Something must hold a ball bearing in the housing of a telescope's tilting axis, and come out again for service.

- Measured along the shaft from the housing's motor face, the bearing's outer face is at 16 mm. The bearing is 32 mm across; the seal in its outer ring reaches in to 21 mm diameter.
- The housing has an M35 x 0.75 internal thread from 15.5 to 20.4 mm.
- A rotor turns from 21 mm onward. A 19.5 mm spacer turns through the middle.
- Only the bearing's outer ring may be touched.
- Axial load is 120 N: 60 N of spring preload, and 60 N from a 2 kg telescope jolted at three times its weight.
- One is needed per instrument, 2,000 a year.

With a thread already in the housing and 5 mm before the rotor, a flat threaded ring is the shortest answer. It is 4 mm thick and ends at 20 mm, which leaves 1 mm to the rotor.

The bore is 28 mm. The ring therefore presses only near the rim of the bearing's outer ring, and clears the spacer by more than 4 mm all round. The 120 N spread over the M35 thread gives less than 1 MPa, so strength doesn't choose the material. Brass C360 cuts a clean fine thread and is turned from tube with little waste.

There's no room for a hexagon. Two 1.5 mm holes, 2 mm deep and 31.2 mm apart, take a pin spanner. Below the bore's chamfer they leave 0.85 mm of metal toward the bore, and about 0.7 mm toward the root of the thread.

The part in CadQuery (millimetres):

```python
"""Bearing ring."""

import math
import cadquery as cq

outside_d, bore_d = 35, 28
low, high = 16, 20
chamfer = 0.3

# spanner holes
d, depth = 1.5, 2
radius = 15.6

ring = (
    cq.Workplane("XY", origin=(0, 0, low))
    .circle(outside_d / 2)
    .circle(bore_d / 2)
    .extrude(high - low)
    .edges("%CIRCLE")
    .chamfer(chamfer)
)

r = d / 2
tip = -depth - r * math.tan(math.radians(20))
drill = (
    cq.Workplane("XZ")
    .polyline([(0, 1), (r, 1), (r, -depth), (0, tip)])
    .close()
    .revolve(360, (0, 0, 0), (0, 1, 0))
)

result = ring
for x in (radius, -radius):
    result = result.cut(drill.translate((x, 0, high)))
```
